An expanding plastic rivet holds a bracket under the cover of a car's air spring. Its hollow body is pushed through both ears, and then this part spreads its prongs and keeps them spread. Levels are in mm from the seat of the rivet's head.

- Bore of the body: 4.0 mm, from level -2 to 6.5.
- Recess in its head: 9.2 mm across, from level -3.5 to -2. Nothing may stand out of it.
- Four prongs begin at level 6.5, each with a cam on its inside. Before fitting, the cams leave a 2 mm opening.
- When the prongs are spread by 30°, the cams lie on a 3.0 mm circle at level 7.8.
- It is pushed in cold by hand and must not shake out.
- Salt spray, -40 to 80 °C.
- Two per spring, 60,000 a year.

The job is to open the cams, pass them and then catch them. A 3.8 mm shank slides in the 4.0 mm bore. Its tip is rounded by 1.5 mm to enter the 2 mm opening and push the cams apart.

Behind the tip a neck of 3.0 mm lies at level 7.6 to 7.9. The cams drop into it when the prongs stand at 30°. A steep shoulder on the tip's side then stops the peg from backing out, while the other side of the neck is a gentle cone.

The head is 8 mm across and 1.5 mm thick, so it ends flush in the recess. The shank runs on to level 11.5.

I mould it in unfilled PA6, which is tough enough to be snapped in. It lies lengthwise in the mould, with the parting plane through its axis, so the neck needs no slide. The blind pit in the head's end, 2.4 mm across and 1.2 mm deep, does need one: a short core pin that draws out along the axis.

CAD program (CadQuery, mm):

```python
"""Peg."""

import cadquery as cq

PAD_TOP = 18.5
SHOULDER_Z = 25.5
PIN_HEAD_H = 3.5
PEG_D = 3.8
PEG_HEAD_D = 8
PEG_HEAD_H = 1.5
PEG_PROUD = 4.5
GRIP = SHOULDER_Z - PAD_TOP
PRONG_Z = GRIP - 0.5  # the prongs start inside the ear, and bear on its edge
PEG_NECK = 3

r, head, top = PEG_D / 2, PEG_HEAD_H - PIN_HEAD_H, GRIP + PEG_PROUD

result = (
    cq.Workplane("XZ")
    .moveTo(0, 1.2 - PIN_HEAD_H)
    .lineTo(1.1, 1.2 - PIN_HEAD_H)
    .lineTo(1.2, -PIN_HEAD_H)
    .lineTo(PEG_HEAD_D / 2 - 0.4, -PIN_HEAD_H)
    .tangentArcPoint((0.4, 0.4))
    .lineTo(PEG_HEAD_D / 2, head)
    .lineTo(r, head)
    # the prongs' cams catch in here
    .lineTo(r, PRONG_Z)
    .lineTo(PEG_NECK / 2, PRONG_Z + 1.1)
    .lineTo(PEG_NECK / 2, PRONG_Z + 1.4)
    .lineTo(r, PRONG_Z + 1.4)
    .lineTo(r, top - 1.5)
    .tangentArcPoint((-1.5, 1.5))
    .lineTo(0, top)
    .close()
    .revolve(360, (0, 0, 0), (0, 1, 0))
)
```
